In a fire nozzle, one fixed piece on the axis sets the flow and spreads the water: 40 L/s at 0.8 MPa, in a cone of at least 100 degrees. A sleeve of 65 bore slides round it and gathers that cone into a jet. Its tip travels from 6 to 22 ahead of the barrel's mouth.

The mouth is 50 across with a 0.5 chamfer. A spider 10 thick, with a 9 mm hole in its hub, is pressed into the barrel; its front face lies 89.5 behind the mouth. There is room for a nut behind it.

Pressure may reach 1.0 MPa. Expect sand in the water. We need 150 a year.

Flow fixes the gap. Water at 0.8 MPa runs at 40 m/s, and with a coefficient of 0.75 it needs at least 0.040 / (0.75 × 40) = 1,333 mm². A cone from 12 to 48 mm over 12 of length, starting 1.5 inside the mouth, leaves 1,370.

That cone slopes 56 degrees from the axis, so the sheet opens to about 113. Round the 48 mm rim the sleeve still leaves 1,510 mm², more than the gap, so it steers the water without choking it.

The stem is 12 thick and 88 long. It ends in a shoulder that seats on the spider, followed by an M8 thread 24 long for a lock nut. If full pressure bore on the whole head, 1,810 mm² would pull with 1.8 kN: 49 MPa in the thread.

304 resists sand and rust. The piece is turned from one bar, the slender stem in stages.

CAD program (FreeCAD, mm):

```python
"""Baffle. Z runs forward along the jet, and the barrel's mouth lies at z = 218."""

import FreeCAD as App
import Part
from FreeCAD import Vector

NOZZLE_SEAT = 118.5
SPIDER_T = 10
STEM_D = 12
STEM_THREAD_L = 24
BAFFLE_D, BAFFLE_CONE, BAFFLE_Z, BAFFLE_END = 48, 216.5, 228.5, 231  # leaves 1,370 mm2, of which the jet fills 0.75: 41 L/s at 0.8 MPa


def half_section(*points):
    """The section to revolve about Z, from (diameter, z) corners."""
    corners = [Vector(d / 2, 0, z) for d, z in points]
    return Part.Face(Part.makePolygon(corners + corners[:1]))


SPIDER_Z = NOZZLE_SEAT + SPIDER_T

start = SPIDER_Z - STEM_THREAD_L
baffle = half_section((0, start), (6, start), (8, start + 1), (8, SPIDER_Z), (STEM_D, SPIDER_Z), (STEM_D, BAFFLE_CONE),
                      (BAFFLE_D, BAFFLE_Z), (BAFFLE_D, BAFFLE_END), (0, BAFFLE_END)).revolve(Vector(0, 0, 0), Vector(0, 0, 1), 360)

result = baffle
Part.show(result)
```
